A generator set's cooling pack, 620 kg and 1.8 m tall, stands on a deck of 6 mm plate. Alone, the deck is too soft for it. I need a beam beneath, across the full width of the base.

Datum: the base's tail end (x), the shaft line (y), the base's underside (z), in mm. The side channels' webs are at y = ±1,020 and the deck's underside is at z = 324. The pack's rear feet are centred on x = 3,928, y = ±724. Their M12 nuts hang below the deck at x = 3,862.5 and 3,992.5. Two ribs from the front member, at y = ±690, end at x = 3,976 and reach down to z = 256. The floor is at z = 43.

In transport the pack may be shaken at 0.8 g, which puts 11 kN on each rear foot. In service its rocking should avoid 12.5 Hz and 18.3 Hz, the engine's and the fan's beats. Everything around is weldable mild steel. We need 60 a year.

Stock box section does this job with one saw cut at each end: S235, 80 wide, 140 high, 5 mm wall, 2,040 mm long. It is welded to both webs, to the deck and to the ribs, and painted with the base.

The width comes from the foot nuts. From x = 3,896 to 3,976 the beam runs between them, nearly under the middle of the feet, and passes the nearest nut's corner by 6 mm. Its front face is where the ribs end.

Height gives the stiffness. A foot's 11 kN, 296 mm from the web, makes 3.26 kN m; on about 74,000 mm³, with the rounded corners taken off, this is 44 N/mm². The closed section also resists twisting when the load moves from one side of the beam to the other. I estimate that the pack will rock at about 15 Hz, between the two beats; that is still to be tested.

Welding shuts both ends, so an 8 mm hole in the underside lets the heated air out.

The part in build123d (millimetres):

```python
"""Deck beam. Its origin is the middle of its top face, which lies at x = 3,936, y = 0, z = 324 in the base."""

from build123d import *

BASE_W = 2200
CHANNEL_FLANGE = 80
WEB_Y = BASE_W / 2 - CHANNEL_FLANGE
DECK_BEAM = (80, 140, 5)
ADD, CUT = Mode.ADD, Mode.SUBTRACT
X, Y, Z = Vector(1, 0, 0), Vector(0, 1, 0), Vector(0, 0, 1)
WAY = {"X": X, "Y": Y, "Z": Z}
CENTRE = ((0, 0),)


def rect(u0, u1, v0, v1, r=0):
    return [(u0, v0, r), (u1, v0, r), (u1, v1, r), (u0, v1, r)]


def plane_at(axis, at):
    return {"X": Plane.YZ.offset(at), "Y": Plane.XZ.offset(-at), "Z": Plane.XY.offset(at)}[axis]


def outline(plane, corners):
    """A sketch through corners (u, v) or (u, v, radius)."""
    with BuildSketch(plane) as sketch:
        Polygon(*[c[:2] for c in corners], align=None)
        for u, v, r in (c for c in corners if len(c) > 2 and c[2]):
            fillet(sketch.vertices().sort_by_distance((u, v, 0))[0], r)
    return sketch.sketch


def prism(axis, a, b, corners, mode=ADD):
    extrude(outline(plane_at(axis, min(a, b)), corners), abs(b - a), dir=WAY[axis], mode=mode)


def rounds(axis, a, b, d, centres=CENTRE, bore=0, mode=ADD):
    with BuildSketch(plane_at(axis, min(a, b))) as sketch:
        with Locations(*centres):
            Circle(d / 2)
            if bore:
                Circle(bore / 2, mode=CUT)
    extrude(sketch.sketch, abs(b - a), dir=WAY[axis], mode=mode)


def drill(axis, a, b, d, centres=CENTRE):
    rounds(axis, a, b, d, centres, mode=CUT)


w, h, t = DECK_BEAM
with BuildPart() as part:
    prism("Y", -WEB_Y, WEB_Y, rect(-w / 2, w / 2, -h, 0, 2 * t))
    prism("Y", -WEB_Y, WEB_Y, rect(t - w / 2, w / 2 - t, t - h, -t, t), CUT)
    drill("Z", -h, t - h, 8)  # vents it for welding

result = part.part
```
